Needed: the bolt that squeezes the tilt joint of a monitor mount, 20,000 a year.

It passes through a steel U with cheeks 3.42 mm thick and 41.9 mm apart over their outer faces. Each cheek has an 8.3 mm square hole. Directly inside each cheek lies a steel disc with a round 8.4 mm hole, and the barrel between them has an 8.4 mm bore.

Beyond the far cheek come a washer and springs, 8 mm high together when loaded, then an M8 locknut 8 mm high. A cap over the nut has 16.6 mm of height inside, measured from the cheek.

The joint needs 3.4 kN of pull. The nut is set, and later retightened, with one socket and nothing on the bolt's head. That head is in sight and within reach of hands. Dry rooms.

The stack decides the length: 41.9 + 8 + 8 = 57.9 mm from the head to the nut's far end. The bolt is 58 mm long and stays inside the cap.

With one socket only, the bolt must hold itself. A square neck of 8 mm sits in the near cheek's 8.3 mm hole. It is 3 mm long, shorter than the 3.42 mm cheek, because a longer square would run into the disc's round hole. A stock coach bolt has a neck of about 5 mm, so this one is made specially.

The head is a smooth dome, 23 mm across and 4.5 mm high, which covers the square hole and has no edge to catch a hand. The last 16 mm are threaded, so plain shank runs through cheeks, discs and barrel.

It is cold-headed from 23MnB4 in two blows, thread rolled, hardened to class 8.8 and zinc plated. The pull of 3.4 kN on 36.6 mm² is 93 MPa.

CAD program (OpenSCAD, mm):

```openscad
// Tilt bolt.

$fn = 96;

dome_d = 23;
dome_h = 4.5;
bolt_d = 8;
tilt_bolt_l = 58;
square_l = 3;

eps = 0.01;

module dome(d, rim_h, height) {
    rise = height - rim_h;
    radius = (pow(d / 2, 2) + pow(rise, 2)) / (2 * rise);
    rim_angle = asin(d / 2 / radius);
    steps = 24;

    rotate_extrude()
        polygon(concat(
            [[0, 0], [d / 2, 0]],
            [for (i = [steps:-1:0])
                let (a = rim_angle * i / steps)
                [radius * sin(a), height - radius + radius * cos(a)]]
        ));
}

head_d = dome_d;
head_h = dome_h;
neck_l = square_l;
length = tilt_bolt_l;

module neck() {
    translate([-bolt_d / 2, -bolt_d / 2, -neck_l])
        cube([bolt_d, bolt_d, neck_l + eps]);
}

module shank() {
    translate([0, 0, -length])
        cylinder(d = bolt_d, h = length);
}

union() {
    dome(head_d, 1, head_h);
    neck();
    shank();
}
```
